Staff set a disinfecting robot's mist output with one hand control, often in gloves. Design the piece they turn; 500 a year.

Heights are from the front of the panel, in mm:
- Shaft: 6 diameter, ending at 18. From 8 to 18 it has a flat that leaves 4.5 of its thickness. At mid-travel the flat faces the scale's middle mark.
- Fixing nut round the shaft: 11.6 across its washer, with the threaded bush ending at 5.
- Scale: engraved marks between radii 30 and 34, which must stay visible.
- Travel: 300 degrees, at under 0.05 N m. The position must be readable from the front.
- The part must not rub on the panel, and must come off for service.
- It may stand up to 30 high.

It is wiped with disinfectant.

A gloved hand needs a good grip more than leverage, as the torque is tiny. The body is 42 mm in diameter and 21 mm high. At its foot it widens to a 50 mm skirt, which covers the nut and stops 5 mm short of the scale.

Turning suits 500 a year, since it needs no tool of its own. The material is aluminium 6061, left bare, so disinfectant may dull it in time.

The back has two bores. One is 16 mm wide and 5 mm deep and clears the nut and bush. The other is 6.1 mm wide and 18 mm deep and fits the shaft. With the knob set 1 mm off the panel, the shaft ends 1 mm short of the bore's floor.

An M4 thread runs in from one side, 12 mm from the knob's back. That is the middle of the shaft's flat, so the set screw can't slip off it. A shallow 3 mm spot on the face, 14 mm from the centre, is the pointer.

The part in CadQuery (millimetres):

```python
"""Knob. Its back lies on z = 0, 1 mm in front of the panel; the face looks toward +z."""

from math import radians, tan
import cadquery as cq

KNOB_D = 42
KNOB_SKIRT = 50
KNOB_H = 21
KNOB_SCREW_Z = 12


def tand(a):
    return tan(radians(a))


def turned(section):
    return cq.Workplane("XZ").polyline(section).close().revolve(360, (0, 0, 0), (0, 1, 0))


def drilled(d, depth):
    """A blind hole from z = 0 down, with the drill's point."""
    return turned([(0, 0), (d / 2, 0), (d / 2, -depth), (0, -depth - d / 2 / tand(59))])


KNOB_OUTSIDE = [(KNOB_SKIRT / 2, 0), (KNOB_SKIRT / 2, 5), (KNOB_D / 2, 8), (KNOB_D / 2, KNOB_H - 2), (KNOB_D / 2 - 2, KNOB_H), (0, KNOB_H)]
KNOB_BORES = [(16, 5), (6.1, 18)]  # over the nut, and on the shaft
POINTER_R, POINTER_D, POINTER_DEEP = 14, 3, 0.3

knob = turned([(0, 0), *KNOB_OUTSIDE])
for d, depth in KNOB_BORES:
    knob = knob.cut(cq.Workplane("XY").circle(d / 2).extrude(depth))
knob = knob.cut(cq.Workplane("XZ").center(0, KNOB_SCREW_Z).circle(2).extrude(-KNOB_D))
knob = knob.cut(drilled(POINTER_D, POINTER_DEEP).translate((0, POINTER_R, KNOB_H)))

result = knob
```
